This part closes the underside of a 500 kg factory tow cart between wheel arch and caster bay, once at each end (60 a year). Positions are x from the cart's middle, y from its centre line and z from the floor, in mm. The side plates are 634 apart; the arch ends at x 188, the caster bay starts at x 435 with its floor's underside at z 105, and the skirt is at z 50. A battery well 403 wide enters from the arch side with its underside at z 158. Two drive supports bolt underneath with M6 at x 208, y ±237 and ±269, each pushing sideways with up to 450 N. A coupling unit filling x 348 to 421, y -60 to 28 enters from below and hangs on M6 screws at x 375, y -76 and 44, with 300 N. At one end a tag reader hangs on four M4 screws, 65 square about x 280, its plug in the middle. Motors behind the arch need air, and hands need access from below.

One sheet can make the floor and both end walls, so the tub is 2.5 mm S235, laser cut and bent twice, then welded between the side plates. The floor lies at z 50. One wall rises to z 235 behind the wheel arch; the other rises 55 mm to meet the caster bay's floor.

- **Notch:** 404 mm wide from z 158 up, so the 403 mm battery well drops in with 0.5 mm a side.
- **Hatch:** 78 x 96 mm, which passes the coupling unit with 2 to 4 mm to spare.
- **Threads:** 2.5 mm sheet is too thin to tap for M6, so there are six 8.7 mm holes for M6 clinch nuts and four of 5.4 mm for M4.
- **Air and access:** a 260 x 64 mm vent in the arch wall, and two 180 x 190 mm windows in the floor with 40 mm corners.

The reader's holes are cut in every tub, so one part serves both ends.

The part in build123d (millimetres):

```python
"""Tub."""

from build123d import *

HALF_W, SIDE_T = 320, 3
INSIDE = HALF_W - SIDE_T
SKIRT_Z = 50
CUTOUT_Z = 105
ARCH_X = 188
SKIRT_X = 435
WELL_W = 400
WELL_T = 1.5
WELL_Z = 158  # underside of the battery well
WELL_Y = WELL_W / 2 + WELL_T
WING_Z = 235
TUB_T = 2.5
TUB_FOLD = [(ARCH_X, WING_Z), (ARCH_X, SKIRT_Z), (SKIRT_X, SKIRT_Z), (SKIRT_X, CUTOUT_Z)]
TUB_WINDOW = (325, 200, 180, 190)  # service openings: x, y, length, width
TUB_VENT = (108, 260, 64)  # cools the motors: z, width, height
TUB_HOLE = (286, 117, 8)  # vent in the wall of the wheel arch: y, z, diameter
BEND_R = {1.5: 1.5, 2: 2, 2.5: 2.5, 3: 3}  # inside radius by sheet thickness
CLINCH_HOLE = {4: 5.4, 5: 6.4, 6: 8.7}
TIE_Y = 253
TIE_X = 208
TIE_PITCH = 32
TOW_X = 375
CARRIER_HATCH, CARRIER_SCREWS = (9, -16, 78, 96), (-76, 44)  # the coupling unit's hatch: x from TOW_X, y, length, width; and its screws: y
READER_X = 280
READER_PITCH = 65
SOCKET_HOLE = 12


def rounded(points):
    """A closed outline through (x, y) or (x, y, corner radius)."""
    with BuildSketch() as outline:
        Polygon(*[p[:2] for p in points], align=None)
        for x, y, *radius in points:
            if radius and radius[0]:
                fillet(outline.vertices().sort_by_distance((x, y, 0))[0], radius[0])
    return outline.sketch


def folded(line, t):
    """The section of a bent sheet, in the XZ plane: one face follows the line, the metal lies to its left."""
    ways = [(Vector(b) - Vector(a)).normalized() for a, b in zip(line, line[1:])]
    near, far = [], []
    for k, point in enumerate(line):
        a, b = ways[max(k - 1, 0)], ways[min(k, len(ways) - 1)]
        shift = Vector(-a.Y - b.Y, a.X + b.X) * (t / (1 + a.dot(b)))
        turn, r = a.cross(b).Z, BEND_R[t]
        radii = (0, 0) if abs(turn) < 1e-6 else (r + t, r) if turn > 0 else (r, r + t)
        near.append((*point, radii[0]))
        far.append((point[0] + shift.X, point[1] + shift.Y, radii[1]))
    return Plane.XZ * rounded(near + far[::-1])


def corners(length, width, x=0, y=0):
    return [(x + i * length / 2, y + j * width / 2) for i in (-1, 1) for j in (-1, 1)]


TIE_SCREWS = [(TIE_X, TIE_Y + s * TIE_PITCH / 2) for s in (-1, 1)]
TUB_NUTS = [(x, s * y) for s in (-1, 1) for x, y in TIE_SCREWS] + [(TOW_X, y) for y in CARRIER_SCREWS]
READER_SCREWS = corners(READER_PITCH, READER_PITCH, READER_X)

x, y, length, width = TUB_WINDOW
with BuildPart() as tub:
    extrude(folded(TUB_FOLD, TUB_T), amount=INSIDE, both=True)
    with BuildSketch(Plane.YZ.offset(ARCH_X)):
        with Locations((0, WELL_Z)):
            Rectangle(2 * WELL_Y + 1, WING_Z, align=(Align.CENTER, Align.MIN))  # the well lies in this notch
        with Locations((TUB_HOLE[0], TUB_HOLE[1]), (-TUB_HOLE[0], TUB_HOLE[1])):
            Circle(TUB_HOLE[2] / 2)
        with Locations((0, TUB_VENT[0])):
            RectangleRounded(*TUB_VENT[1:], 25)
    extrude(amount=TUB_T, mode=Mode.SUBTRACT)
    with BuildSketch(Plane.XY.offset(SKIRT_Z)):
        with Locations((x, y), (x, -y)):
            RectangleRounded(length, width, 40)
        with Locations(*READER_SCREWS):
            Circle(CLINCH_HOLE[4] / 2)
        with Locations((READER_X, 0)):
            Circle(SOCKET_HOLE / 2)
        with Locations((TOW_X + CARRIER_HATCH[0], CARRIER_HATCH[1])):
            RectangleRounded(*CARRIER_HATCH[2:], 6)
        with Locations(*TUB_NUTS):
            Circle(CLINCH_HOLE[6] / 2)
    extrude(amount=TUB_T, mode=Mode.SUBTRACT)

result = tub.part
```
